At the end of a car door's swing, a bumper 29 mm long and 22 mm wide presses on this part, which must hand the load to a cross pin in the check's arm. The arm's steel tail passes through the middle of the bumper, 10.4 mm across the bumper's width and 3.04 mm along its length; directly behind the part lies the pin, 5 mm thick and 15 mm long, centred on the tail and pointing along the bumper's length. The load is 2.5 kN in hard use and 5 kN at worst, when bending is allowed but nothing may come off; the part goes on over the tail's end, sees damp and salt, and is needed 200,000 times a year.

A flat steel blank is enough: S355, 3.42 mm thick, slotted and cut in one compound die, tumbled and zinc plated. At 29 by 23 mm it backs the whole bumper except the corners.

The slot is 10.9 by 3.5 mm, which leaves about 0.25 mm round the tail, so the plate drops on freely. It is also about as wide as the sheet is thick, which keeps the punch from being too slender. On each side of the slot the pin overlaps the plate by 5.75 mm, less its end chamfer.

The corners are clipped by 5.5 by 2.5 mm and rounded to 2 mm. I estimate that plate and pin take their first set from about 3.7 kN and fold near 6.3 kN, which is to be tested. Hardening the plate would raise that, but the brief allows bending at 5 kN.

CAD program (CadQuery, mm):

```python
"""Stop plate."""

import cadquery as cq

ARM_W = 12
SKIN = 0.8
CORE_W = ARM_W - 2 * SKIN
PLAY = 0.25
STOP_L, STOP_W, STOP_T, STOP_CLIP, STOP_R = 29, 23, 3.42, (5.5, 2.5), 2
SLOT_L, SLOT_W, SLOT_R = CORE_W + 2 * PLAY, 3.5, 0.4

x, y, (long, short) = STOP_L / 2, STOP_W / 2, STOP_CLIP
half = [(x - long, -y), (x, short - y), (x, y - short), (x - long, y)]

slot = (
    cq.Workplane("XY")
    .rect(SLOT_W, SLOT_L)
    .extrude(STOP_T)
    .edges("|Z")
    .fillet(SLOT_R)
)

plate = (
    cq.Workplane("XY")
    .polyline(half + [(-u, -v) for u, v in half])
    .close()
    .extrude(STOP_T)
    .edges("|Z")
    .fillet(STOP_R)
    .cut(slot)
)

result = plate
```
